Above and beside a patient's shoulder are two robot drives whose axes meet at 65 degrees in the joint's centre; this link joins their outputs. The housings' faces lie 114 mm and 74 mm from that centre, and 4 mm inside each the link has to clamp a bearing's inner ring through a 53 mm opening. Each output has a 40 mm spigot, and takes six M4 screws on a 25 mm circle and a 4 mm dowel. A 5 mm stop pin in the link, at 27.5 mm radius, runs in a slot of the housing; its angle is mirrored between left and right arms. The bending moment from a leaning patient is 90 N m, the screw heads need to be hidden on the upper leg, a cable clip needs an M3 thread in one edge, and twenty links a year are required, half of them for each side.

One part for both arms saves a second set of programs and fixtures, so the link is symmetric about the plane of its two axes. Each end has stop-pin holes for both hands, and only one is used.

It is a bent strip, 74 mm wide and 16 mm thick, milled from 6061 with the bend cut from the edge. The width comes from the output discs. The thickness lets the M4 heads sink 7 mm at the upper leg and 10 mm at the lower one. In the plain strip 90 N m gives 90,000 / (74 × 16² / 6) = 29 MPa, about a tenth of the alloy's yield of 276 MPa, so the link is strong. It is stiff too: over the 106 mm of strip between the axes, that moment bends it by 90,000 × 106 / (69,000 × 74 × 16³ / 12) = 0.0055 rad, or 0.3 degrees.

Round ends follow the drives, and the edges on the patient's side are chamfered 2.5 mm. Five M2 threads hold a lid over the upper screws, and a shallow 35 mm recess takes a cap over the lower ones. Each edge has the same four M3 threads, so that the link serves both hands: the cable clip takes one, and set screws fill the four in the opposite edge.

CAD program (build123d, mm):

```python
"""Side link. J4 is the upper drive, and J5 the one at the side.

The origin lies on J5's axis, in its housing's face; z runs away from the patient, and the joint's centre is at z = -74.
"""

import math
from functools import cache
from typing import NamedTuple
from build123d import *

SIDE_BEND = 65
UPPER_R = 114
SIDE_R = 74
TRAVEL = {"elevation": (-10, 30), "protraction": (-25, 25), "rear": (-90, 110), "upper": (0, 138), "side": (-135, 77), "elbow": (-150, 0), "roll": (-93, 79)}
GAP = 1  # between a housing and the link that it drives


class Drive(NamedTuple):
    """Sizes of one drive. z runs from the housing's output face toward the motor; +x is the side on which the leads leave."""

    name: str
    bearing: tuple  # crossed roller bearing: bore, outside, width, rollers' circle, roller
    lip: float  # under the bearing
    lip_bore: float
    boss: float  # of the driven link, and the hub's shoulder
    hub_screw: tuple  # thread, length, circle, head's seat below the face
    pilot: float  # centres the spring
    dowel: tuple  # of the driven link: diameter, length
    twist: tuple  # the two dowels that hold the spring and stop its twist: length, and their pockets in the gear flange
    stop: tuple  # pin's diameter, length, radius
    ring: tuple  # clamp ring: bore, thickness, gap for the encoder's reader
    spring: tuple  # outside, thickness, hub, bore of the rim, screw circle, slot, wrap of a slot, share of the waves
    flange: tuple  # gear flange: rim, room for its screws' heads, their length
    ball: tuple  # the gear flange's sealed bearing: bore, outside, width
    gear: tuple  # strain wave gear: size, ratio, outside, spline's width, screw circle, pitch circle, length, screws, their length
    flex: tuple  # flexspline's boss: outside, bore, thickness, screw circle, screws, thread, their length
    screw: float  # thread of the spring's rim, the spline and the housing
    head: str  # of those screws
    cup: tuple  # the link's cup: bore, outside, screw circle, height, length of its dowel
    brim: tuple  # motor plate: its seat over the spline's, brim, top
    motor: tuple  # diameter, length, pilot, shaft, screw circle, thread, length of the screws

    @property
    def z_ring(self): return self.lip + self.bearing[2]
    @property
    def z_skirt(self): return self.z_ring + self.ring[1]
    @property
    def z_spring(self): return self.z_skirt + 0.5 + RIM_RING
    @property
    def z_flange(self): return self.z_spring + self.spring[1]
    @property
    def z_ball(self): return self.z_flange + self.flange[0] + self.flange[1]
    @property
    def z_lip(self): return self.z_ball + self.ball[2]
    @property
    def z_flex(self): return self.z_lip + BALL_LIP
    @property
    def z_top(self): return self.z_flex + self.gear[6]
    @property
    def z_spline(self): return self.z_top - self.gear[3]
    @property
    def z_brim(self): return self.z_spline + self.brim[0]
    @property
    def z_hat(self): return self.z_top + self.flange[1] + 0.2
    @property
    def z_motor(self): return self.z_hat + self.brim[2]
    @property
    def z_hub(self): return self.lip - RECESS
    @property
    def z_dowel(self): return self.z_flange + TWIST_REACH - self.twist[0]
    @property
    def rim_dowel_hole(self): return max(tight([self.screw]), 2)  # no reamer is smaller
    @property
    def lead_r(self): return self.cup[0] / 2 + 1.5
    @property
    def spline_angles(self): return spaced(self.gear[7], 180 / self.gear[7])
    @property
    def flex_angles(self): return spaced(self.flex[4], 180 / self.flex[4])


SHOULDER = Drive("Shoulder", (40, 65, 10, 52, 3.8), 4, 53, 47, (4, 35, 25, 10), 12, (4, 10), (16, 4.7), (5, 14, 27.5), (57, 3, 12), (70, 8, 33, 59, 64.5, 2.3, 230, 1), (2.5, 2, 10), (35, 44, 5),
                 (20, 100, 70, 6, 62, 50.8, 14, 12, 12), (32, 16, 3, 24, 8, 4, 8), 3, "Button", (75, 87, 81, 36, 10), (2.5, 3, 4), (60, 28, 22, 8, 34, 3, 8))
RECESS = 1.5
LEAD_IN = 0.5
RIM_RING = 1
BALL_LIP = 0.8
TWIST_REACH = 2
PILOT_PLAY = 0.02
DOWEL_GRIP = {2: 0.01, 3: 0.02, 4: 0.02, 5: 0.02}
HUB_ANGLES = (45, 90, 135, 225, 270, 315)  # two groups of three; the link's dowel stands at 0, the spring's two at 0 and 180
CLEAR = {2: 2.4, 2.5: 2.9, 3: 3.4, 4: 4.5, 5: 5.5, 6: 6.6, 8: 9}  # ISO 273 medium
COUNTERBORE = {2: 4.4, 3: 6.5, 4: 8, 5: 10, 6: 11}
LINK_R, LINK_T, LINK_BOSS, LINK_EDGE, LINK_BEND = 37, 16, 3, 2.5, (12, 8)  # the bend's radii: inside, outside
CAP_D = 35
LID_SCREWS, LID_END_SCREWS = [(-25, 0), (-6, 24), (-6, -24)], [(-52, 16), (-52, -16)]  # from J4, and from J5
LINK_MARKS = [(-87, -10), (-66, -12), (-26, -15), (-91, -29)]  # tapped holes in the side link's edges
UP = (Align.CENTER, Align.CENTER, Align.MIN)
CUT = Mode.SUBTRACT


def polar(r, angle):
    return r * math.cos(math.radians(angle)), r * math.sin(math.radians(angle))


def round_of(d, angles):
    return Locations(*(polar(d / 2, a) for a in angles))


def tight(dowel):
    return round(dowel[0] - DOWEL_GRIP[dowel[0]], 2)


def spaced(count, first=0):
    return [first + 360 * k / count for k in range(count)]


def rod(d, z0, z1, mode=Mode.ADD):
    """A cylinder from z0 to z1 at each current location."""
    with Locations((0, 0, min(z0, z1))):
        Cylinder(d / 2, abs(z1 - z0), align=UP, mode=mode)


def bore(d, z0, z1):
    rod(d, z0, z1, CUT)


def sink(d, z, way, size=LEAD_IN):
    """A 45 degree chamfer on the mouth at z of a hole that opens toward way."""
    with Locations(Location((0, 0, z), (0 if way < 0 else 180, 0, 0))):
        Cone(d / 2 + size, d / 2, size, align=UP, mode=CUT)


def outline(points, plane=Plane.XY):
    """A sketch through points (u, v), or (u, v, radius) at a rounded corner."""
    area = sum(p[0] * q[1] - q[0] * p[1] for p, q in zip(points, [*points[1:], points[0]]))
    with BuildSketch() as sketch:
        Polygon(*(p[:2] for p in (points if area > 0 else points[::-1])), align=None)
        for p in points:
            if len(p) > 2 and p[2]:
                fillet(sketch.vertices().sort_by_distance((p[0], p[1], 0))[0], p[2])
    return plane * sketch.sketch


def facing(at, way):
    """A location whose z axis points along way."""
    return Plane(origin=at, z_dir=way).location


def middle(joint):
    return sum(TRAVEL[joint]) / 2


def stop_pin_foot(drive):
    return drive.lip - 0.5 - drive.stop[1]


def output_boss(drive, back, pins, clock=0):
    """Gives the current part a driven link's boss, pilot, six counterbored holes from its back, dowel hole and stop pin holes."""
    thread, _, circle, seat = drive.hub_screw
    rod(drive.boss, -GAP, drive.lip)
    bore(drive.bearing[0] + PILOT_PLAY, drive.z_hub, drive.lip)
    sink(drive.bearing[0] + PILOT_PLAY, drive.lip, 1, 0.3)
    with round_of(circle, [clock + a for a in HUB_ANGLES]):
        bore(CLEAR[thread], back, drive.z_hub)
        if back < -seat:
            bore(COUNTERBORE[thread], back, -seat)
    with round_of(circle, [clock]):
        bore(tight(drive.dowel), drive.z_hub - drive.dowel[1] / 2 - 1, drive.z_hub)
    with round_of(2 * drive.stop[2], pins):
        bore(tight(drive.stop), stop_pin_foot(drive) - 1, -GAP)


UPPER_PIN = 180 - middle("upper") + 90
SIDE_PIN = 180 + middle("side")
UPPER_IN_LINK = Pos(0, 0, -SIDE_R) * Rot(0, -SIDE_BEND, 0) * Pos(0, 0, UPPER_R)  # J4, seen from J5
LINK_BACK = -GAP - LINK_BOSS - LINK_T
LID_SEATS = [*(UPPER_IN_LINK * Pos(x, y, -GAP - LINK_T) for x, y in LID_SCREWS), *(Pos(x, y, LINK_BACK) for x, y in LID_END_SCREWS)]


def bent_strip(inner, outer, radii, half, ends):
    """A strip that follows the side link's bend, between two heights over its inner faces; ends: how far it runs past J4 and J5."""
    upper = Plane(UPPER_IN_LINK)

    def line(height, radius):
        far = upper.from_local_coords((-ends[0], 0, height - GAP - LINK_T))
        z = LINK_BACK + height
        return [(far.X, far.Z), (far.X + (z - far.Z) / math.tan(math.radians(SIDE_BEND)), z, radius), (ends[1], z)]

    with BuildPart() as strip:
        extrude(outline([*line(inner, radii[0]), *line(outer, radii[1])[::-1]], Plane.XZ), half, both=True)
    return strip.part


def round_end(at, r):
    """Rounds off the current part where it runs past the axis of at, toward -x."""
    with BuildSketch(Plane(at), mode=Mode.PRIVATE) as corners:
        Rectangle(2 * r, 3 * r, align=(Align.MAX, Align.CENTER))
        Circle(r, mode=CUT)
    extrude(corners.sketch, -30, mode=CUT)


@cache
def make_side_link():
    """From the output of J4 down to the output of J5."""
    upper = Plane(UPPER_IN_LINK)
    with BuildPart() as link:
        add(bent_strip(0, LINK_T, LINK_BEND, LINK_R, (LINK_R + 1, LINK_R + 1)))
        round_end(UPPER_IN_LINK, LINK_R)
        round_end(Rot(0, 0, 180), LINK_R)
        inner = [f for f in link.faces() if f.normal_at().dot(upper.z_dir + (0, 0, 1)) < -1.3]
        chamfer([e for f in inner for e in f.edges() if abs(e.center().Y) > 1 or e.geom_type == GeomType.CIRCLE], LINK_EDGE)
        rod(2 * LINK_R - 4, LINK_BACK + LINK_T, -GAP)
        output_boss(SHOULDER, LINK_BACK, [SIDE_PIN, -SIDE_PIN])
        bore(CAP_D, LINK_BACK, LINK_BACK + 3)
        with Locations(UPPER_IN_LINK):
            rod(SHOULDER.boss, -GAP - 2, -GAP)
            output_boss(SHOULDER, -GAP - LINK_T - 8, [UPPER_PIN, -UPPER_PIN])
        with Locations(*LID_SEATS):
            bore(2, 0, 8)
        with Locations(*(facing((x, way * LINK_R, z), (0, way, 0)) for x, z in LINK_MARKS for way in (1, -1))):
            bore(3, -9, 0)
    return link.part


result = make_side_link()
```
